- Protects the edges of a video board slung under a quadcopter, and leaves its sockets and shield open.
- Datum: top of the guard plate below it, at the stack's centre.
- Board: 30.3 mm square, 1 mm thick, underside at z = 4.1. Its sockets hang up to 3.2 mm below it at three places along the edges.
- Its lower shield, 19.5 mm square, needs moving air.
- Guard plate: four round collars, 3.4 mm across and 1.8 high, on a 25.5 mm square. Its sides curve in to 13.7 mm from the centre, and a 10 mm square window in its middle lets air in from below.
- Rubber grommets, 4.8 mm across, press down round these collars and stand on the cage at z = 0.6.
- A wire loop passes over the rim, which must stay below z = 7.
- Propeller discs begin 20 mm from the centre, facing each side.
- Build: 4,000 a year, no separate fasteners.

The cage has to absorb knocks beside a board with little room to spare, so it is thin TPU, 32 mm square over its sides. The upper band is 0.6 mm thick and stands 0.25 mm from the board's edge. That leaves 4 mm to the propeller discs.

All four sides are open below the band, 26.6 mm wide and 4.6 mm high. Every socket is then reachable whichever edge it is on. Round corner posts join the band to a 0.6 mm floor frame, whose 20 mm square opening lets air reach the shield.

The floor has 3.6 mm holes that drop over the guard's collars, and the grommets clamp it there.

Windows in four walls would normally need four slides. Here the inside leans 3.5° below the band, so core and cavity shut against each other in the windows and a plain two-part mould is enough.

CAD program (CadQuery, mm):

```python
"""Video cage."""

from math import cos, radians, sin, sqrt, tan
import cadquery as cq

STACK_PITCH = 25.5
GUARD_WAIST = 13.7
GUARD_WINDOW = 10
COLLAR_D = 3.4
CAGE_H, CAGE_HALF, CAGE_WALL, CAGE_BAND, CAGE_POST_R, CAGE_POST_AT, CAGE_WINDOW = 6.4, 16, 0.6, 1.8, 2.6, 13.7, 26.6
SHUT_OFF = 3.5  # lean of the cage's inside below its band, where steel shuts on steel in the windows
MOULDED_PLAY = 0.2


def turned(u, v, angle):
    """The point (u, v) of a frame that is turned by angle."""
    a = radians(angle)
    return u * cos(a) - v * sin(a), u * sin(a) + v * cos(a)


STACK_HOLES = [(u * STACK_PITCH / 2, v * STACK_PITCH / 2) for u, v in ((1, -1), (1, 1), (-1, 1), (-1, -1))]


def hollow_square(half, waist, r):
    """A square with round corners whose sides curve in to waist."""
    c, lean = half - r, 20
    x, y = c - r * sin(radians(lean)), c + r * cos(radians(lean))
    square = cq.Workplane("XY").moveTo(-x, y)
    for a in (0, -90, -180, -270):
        square = square.threePointArc(turned(0, waist, a), turned(x, y, a))
        square = square.threePointArc(turned(c + r / sqrt(2), c + r / sqrt(2), a), turned(y, x, a))
    return square.close()


def cage_outline(inset, z=0):
    """A square with a round post at each corner."""
    half, r = CAGE_HALF - inset, CAGE_POST_R - inset
    x = CAGE_POST_AT - sqrt(r**2 - (half - CAGE_POST_AT) ** 2)  # where a side runs into a post
    tip = CAGE_POST_AT + r / sqrt(2)
    outline = cq.Workplane("XY", origin=(0, 0, z)).moveTo(-x, half)
    for a in (0, -90, -180, -270):
        outline = outline.lineTo(*turned(x, half, a))
        outline = outline.threePointArc(turned(tip, tip, a), turned(half, x, a))
    return outline.close()


def cage_room():
    sill = CAGE_H - CAGE_BAND
    foot, inside = cage_outline(CAGE_WALL + sill * tan(radians(SHUT_OFF))), cage_outline(CAGE_WALL, sill)
    leaning = cq.Solid.makeLoft([foot.val(), inside.val()], True)
    return inside.extrude(CAGE_BAND).union(cq.Workplane(obj=leaning))


outside, room = cage_outline(0), cage_room()
outline = hollow_square(CAGE_POST_AT + CAGE_POST_R - CAGE_WALL / 2, GUARD_WAIST - CAGE_WALL, CAGE_POST_R - CAGE_WALL / 2)

# air reaches the shield
window = cq.Workplane("XY").rect(2 * GUARD_WINDOW, 2 * GUARD_WINDOW).extrude(CAGE_WALL).edges("|Z").fillet(3)
holes = cq.Workplane("XY").pushPoints(STACK_HOLES).circle((COLLAR_D + MOULDED_PLAY) / 2).extrude(CAGE_WALL)
floor = outline.extrude(CAGE_WALL).cut(window).cut(holes).intersect(room)

cage = outside.extrude(CAGE_H).cut(room)
for w, d in ((CAGE_WINDOW, 3 * CAGE_HALF), (3 * CAGE_HALF, CAGE_WINDOW)):
    cage = cage.cut(cq.Workplane("XY").box(w, d, CAGE_H - CAGE_BAND, centered=(True, True, False)))
cage = cage.union(floor)

result = cage
```
